This part moves the air in a small USB fan. Datum: the tip of the motor's shaft, with forward positive; air must leave forward.

- Shaft: 3 mm, with a flat that leaves 2.5 mm over the last 7 mm. It turns clockwise seen from the front, at about 2,500 rpm, from a 3 W motor.
- Around: the cage's nearest parts are at 68 mm radius.
- In front: the guard's back, at +23 mm.
- Behind: the motor's housing, at -10 mm out to 23 mm radius and at -17 mm beyond. Two screw heads rise to -7.4 mm, between 7 and 12 mm radius.
- Keep at least 2 mm from all fixed parts.
- Quiet running comes before the last bit of air speed.
- It must stay tight on the shaft for 3,000 hours at up to 40 °C, and go on by a push.
- 200,000 a year.

Quiet air means a large, slow rotor, so I use 60 mm of radius and leave 8 mm to the cage. There are three broad blades, 1.6 mm thick along the axis and 1.4 to 1.5 mm square to their faces, with 28° of pitch at the root and 15° at the tip, since the tip moves faster. Each spans about 93° of the 120° available. Seen along the axis they don't overlap, so two mould halves form them in ABS without slides. The outline is a smooth curve with no corners at the tip.

The hollow spinner, 43 mm across, covers the motor's screws and stops 3 mm in front of the housing. Three ribs tie it to the hub.

A plain press fit in ABS would relax over 3,000 warm hours. The hub's bore is 0.04 mm under the shaft's size, with a matching flat. Its end is slit, and a bought spring ring on its 6.2 mm outside keeps squeezing as the plastic creeps. A cone at the mouth leads the shaft in.

The part in FreeCAD (millimetres):

```python
"""Impeller. Turns clockwise, seen from the front. +z is forward, and the tip of the motor's shaft is at z = -7."""

from math import cos, radians, sin, sqrt, tan
import FreeCAD as App
import Part
from FreeCAD import Vector

DRAFT = 0.6
POD_WALL = 2
STEP_Z = -17
BLADES, BLADE_T, BLADE_R = 3, 1.6, 60
BLADE_OUTLINE = [(20.5, 60), (30, 50), (42, 38), (52, 33.5), (57.5, 39), (BLADE_R, 54), (BLADE_R, 74), (58.8, 89), (55.5, 98), (49, 107.5), (41, 116), (30, 123), (20.5, 126)]  # radius, angle
SPINNER_R, SPINNER_FRONT, SPINNER_BACK = 21.5, 5.5, -14
CLIP_BORE = 6.2
CLIP_L = 4
HUB_SLIT = 1
MOTOR_Z = STEP_Z - POD_WALL
SHAFT_D = 3
SHAFT_OUT = 12
SHAFT_FLAT = 2.5
SHAFT_FLAT_L = 7
HUB_SEAT = MOTOR_Z + SHAFT_OUT - SHAFT_FLAT_L
Z_AXIS = Vector(0, 0, 1)


def polar(r, angle):
    return r * cos(radians(angle)), r * sin(radians(angle))


def rib(a, b, base, top, width):
    """A drafted rib from a to b, which rises or hangs from base to top."""
    middle, way, up = (a + b) / 2, b - a, Vector(0, 0, top - base)
    x, y, z = way.Length / 2, up.Length, width / 2
    inset = y * tan(radians(DRAFT))
    shape = Part.makeWedge(-x, 0, -z, inset - z, inset - x, x, y, z, z - inset, x - inset)
    shape.Placement = App.Placement(Vector(middle.x, middle.y, base), App.Rotation(way, up, way.cross(up), "XYZ"))
    return shape


def blade_surface(top, bottom):
    """A slab that follows the blade's helical middle surface, from top to bottom above it."""
    sections = []
    for angle in range(30, 131, 25):
        root, tip = -6 + 0.19 * (angle - 80), 2.5 + 0.295 * (angle - 80)  # 28 degrees of pitch at the root, 15 at the tip
        outline = [(SPINNER_R - 1.5, root + bottom), (BLADE_R + 2, tip + bottom), (BLADE_R + 2, tip + top), (SPINNER_R - 1.5, root + top)]
        points = [Vector(*polar(r, angle), z) for r, z in outline]
        sections.append(Part.makePolygon(points + points[:1]))
    return Part.makeLoft(sections, True, False, False, 8)


def rounded_cone(back_r, front_r, front, fillet):
    """A cone from the spinner's back to front, with a rounded front edge."""
    cone = Part.makeCone(back_r, front_r, front - SPINNER_BACK, Vector(0, 0, SPINNER_BACK))
    return cone.makeFillet(fillet, [max(cone.Edges, key=lambda edge: edge.BoundBox.ZMin)])


lean, seat = 0.35, HUB_SEAT
# the outer seam lies under the end of a blade's root
outside = rounded_cone(SPINNER_R, SPINNER_R - lean, SPINNER_FRONT, 2).rotated(Vector(), Z_AXIS, 129)
inside = rounded_cone(SPINNER_R - 1.7, SPINNER_R - 2.1, SPINNER_FRONT - 1.8, 0.6)
impeller = outside.cut(inside)

root_r, first, last = BLADE_OUTLINE[0][0], BLADE_OUTLINE[0][1], BLADE_OUTLINE[-1][1]
points = [Vector(*polar(*p), -20) for p in BLADE_OUTLINE]
spline = Part.BSplineCurve()
spline.interpolate(points)
arc = Part.Arc(points[-1], Vector(*polar(root_r, (first + last) / 2), -20), points[0])
outline = Part.Wire([spline.toShape(), arc.toShape()])
blade = Part.Face(outline).extrude(Vector(0, 0, 40)).common(blade_surface(BLADE_T / 2, -BLADE_T / 2))
# behind a blade, the hub's draft runs the other way
spinner_l, back = SPINNER_FRONT - SPINNER_BACK, Vector(0, 0, SPINNER_BACK)
root = (
    Part.makeCone(SPINNER_R + 0.03, SPINNER_R + lean, spinner_l, back)
    .cut(Part.makeCylinder(SPINNER_R - 1, spinner_l, back))
    .common(blade_surface(0, -40))
)
spoke = rib(Vector(2.5, 0, 0), Vector(SPINNER_R - 1, 0, 0), SPINNER_FRONT - 1, seat + SHAFT_FLAT_L, 1.5)
for feature in (root, blade, spoke):
    for i in range(BLADES):
        impeller = impeller.fuse(feature.rotated(Vector(), Z_AXIS, i * 360 / BLADES))

impeller = impeller.fuse(Part.makeCone(CLIP_BORE / 2, CLIP_BORE / 2 + 0.2, SPINNER_FRONT - 1 - seat, Vector(0, 0, seat)))
impeller = impeller.cut(rib(Vector(0, -CLIP_BORE, 0), Vector(0, CLIP_BORE, 0), seat, seat + CLIP_L + 1.5, HUB_SLIT + 0.1))

# tight on the motor's shaft and its flat
shaft_r, flat_x = SHAFT_D / 2 - 0.02, SHAFT_FLAT - SHAFT_D / 2
flat_y = sqrt(shaft_r**2 - flat_x**2)
start, end = Vector(flat_x, flat_y, seat), Vector(flat_x, -flat_y, seat)
shaft = Part.Face(Part.Wire([
    Part.Arc(start, Vector(-shaft_r, 0, seat), end).toShape(),
    Part.LineSegment(end, start).toShape(),
])).extrude(Vector(0, 0, SHAFT_FLAT_L + 0.3))
impeller = impeller.cut(shaft)
# leads the shaft in, with its seam in the slit
lead_in = Part.makeCone(SHAFT_D / 2 + 0.3, SHAFT_FLAT - SHAFT_D / 2 - 0.1, 1, Vector(0, 0, seat))
impeller = impeller.cut(lead_in.rotated(Vector(), Z_AXIS, 90))
impeller = impeller.cut(Part.makeCone(0.95, 0.8, SPINNER_FRONT - 1.8 - seat - SHAFT_FLAT_L, Vector(0, 0, seat + SHAFT_FLAT_L)))

result = impeller.removeSplitter()
Part.show(result)
```
